A video transmitter turns about 1 W into heat inside a small plastic camera pod on a drone. Something must lead part of it outside.

Heights are from the pod's underside; widths are centred.

- The transmitter's flat back is 13 mm wide, from 5 to 20 mm high.
- Behind it, 1.1 mm is free up to the pod's rear wall at the underside; the wall leans in, which leaves 0.9 mm at 19 mm up. The pod is 15.2 mm wide inside, and this gap is open at the bottom.
- Below the pod there is open air. Blades turn on both sides, and nothing wider than 20 mm may hang there.
- A flat lead of three wires, 1.9 mm wide, leaves the transmitter downward and needs room to swing rearward from 3 mm below the pod.
- The pod tilts by 30°.
- 20,000 a year, at low cost.

Only 1.1 mm is free behind the transmitter, and 0.9 mm near its top, which rules out fins and points to a flat plate. I take 0.8 mm aluminium 1050, nearly pure and so a good conductor, and blank it in one stroke. Tumbling removes the burrs.

The upper part is 12 mm wide and reaches 19 mm up, so it covers most of the transmitter's back. Thermal adhesive holds it there. At the plate's top the pod's wall leaves only 0.1 mm for it, and the tolerances of a moulded wall and of the sheet can use that up, so the plate as drawn may foul the wall. The sheet must come down to 0.5 mm, which leaves 0.4 mm. It still conducts well enough: from the middle of the transmitter's back to the pod's underside, even the full 1 W would cost about 9 K instead of 6 K.

The tail hangs 7 mm below the pod and widens to 14.4 mm for more surface. A slot 3 mm wide, open at the bottom, gives the lead room to swing rearward. Corners are rounded to 0.5 mm, which spares the die and the wires.

The tail has only about 175 mm² in open air, counting both faces. The pod's walls must shed the rest of the heat, so the temperature has to be tested with the rotors running.

The model, in CadQuery:

```python
"""Heat sink. Lies flat: x runs across the pod and y is the height, with the pod's underside at y = 61."""

import cadquery as cq

POD_Z = 61
SINK_T, SINK_W, SINK_TOP, SINK_TAIL_W, SINK_TAIL_Z, SINK_SLOT_W, SINK_CORNER = 0.8, 12, 80, 14.4, 54, 3, 0.5


def sink_outline():
    """As (x, y): its tail hangs under the pod in the propellers' wash, slotted for the lead."""
    half = [(SINK_SLOT_W / 2, POD_Z - 3), (SINK_SLOT_W / 2, SINK_TAIL_Z), (SINK_TAIL_W / 2, SINK_TAIL_Z), (SINK_TAIL_W / 2, POD_Z - 0.5), (SINK_W / 2, POD_Z - 0.5), (SINK_W / 2, SINK_TOP)]
    return [*half, *((-y, z) for y, z in half[::-1])]


result = (
    cq.Workplane("XY")
    .polyline(sink_outline())
    .close()
    .extrude(SINK_T)
    .edges("|Z")
    .fillet(SINK_CORNER)
)
```
